Where a robot's wrist harness leaves the hollow joint, it turns from the bore into a sideways slot and would chafe on a metal edge. Please design the guide that prevents this. The hub has a round seat of 7.5 mm for it. From the seat's floor, a steel tube with a 4 mm bore ends flush below, and the slot, 4 mm wide, has its floor 1.8 mm up. The harness is a 2.4 mm bundle of loose PTFE-covered cores that twist as the joint swings ±92.5°. The guide must stay in place without hindering them. There is some grease about, no water. The yearly need is 1,800.

Acetal is smooth, shrugs off grease and gives enough to be pressed in, and at 1,800 a year so small a ring is best moulded. The outside is 7.75 mm, a quarter of a millimetre over the seat, so it holds itself without glue or a lip. A square lower edge would tilt or be shaved on the way in, so that edge has a chamfer of 0.3 mm, which brings its end to 7.15 mm and lets it enter the seat.

The bore is moulded at 4.25 mm, because pressing the outside in by 0.25 mm closes the bore by about as much, to the tube's 4. A bore moulded level with the tube's would close to 3.75 mm, and the cores would then meet a square step of about 0.12 mm at the tube's end. At the top it opens in a bell of 1.6 mm radius, which uses nearly the whole wall of 1.75. The ring is 2 mm high and stands 0.2 above the slot's floor: the cores run off the plastic and never over the aluminium edge. The shape is a plain ring with no undercut, so it leaves a simple two-part mould.

The model, in FreeCAD:

```python
"""Small hub bush. The seat's floor is at z = -1.4 and the slot's at z = 0.4; the bell opens upward."""

import math
import FreeCAD as App
import Part
from FreeCAD import Vector

LEAD_IN = 0.3
SEAT_WALL = 1.75  # from the tube's bore out to the seat
BELL_RADIUS = 1.6
BELL_Z = (-1.4, 0.6)
BELL_PRESS = 0.25

tube = (5, 0.5)  # outside, wall
tube_bore = tube[0] - 2 * tube[1]

# Drawn free: as it is pressed in, the outside closes to the seat and the bore to the tube's
inside, outside, (low, high) = tube_bore + BELL_PRESS, tube_bore + 2 * SEAT_WALL + BELL_PRESS, BELL_Z
inner, outer = inside / 2, outside / 2

bell_start = Vector(inner + BELL_RADIUS, 0, high)
bell_end = Vector(inner, 0, high - BELL_RADIUS)
bell_middle = Vector(inner + BELL_RADIUS * (1 - math.sqrt(0.5)), 0,
                     high - BELL_RADIUS * (1 - math.sqrt(0.5)))

straight = Part.makePolygon([
    bell_end,
    Vector(inner, 0, low),
    Vector(outer - LEAD_IN, 0, low),
    Vector(outer, 0, low + LEAD_IN),
    Vector(outer, 0, high),
    bell_start,
])
bell = Part.Arc(bell_start, bell_middle, bell_end).toShape()
profile = Part.Face(Part.Wire(straight.Edges + [bell]))

result = profile.revolve(Vector(0, 0, 0), Vector(0, 0, 1), 360)
Part.show(result)
```
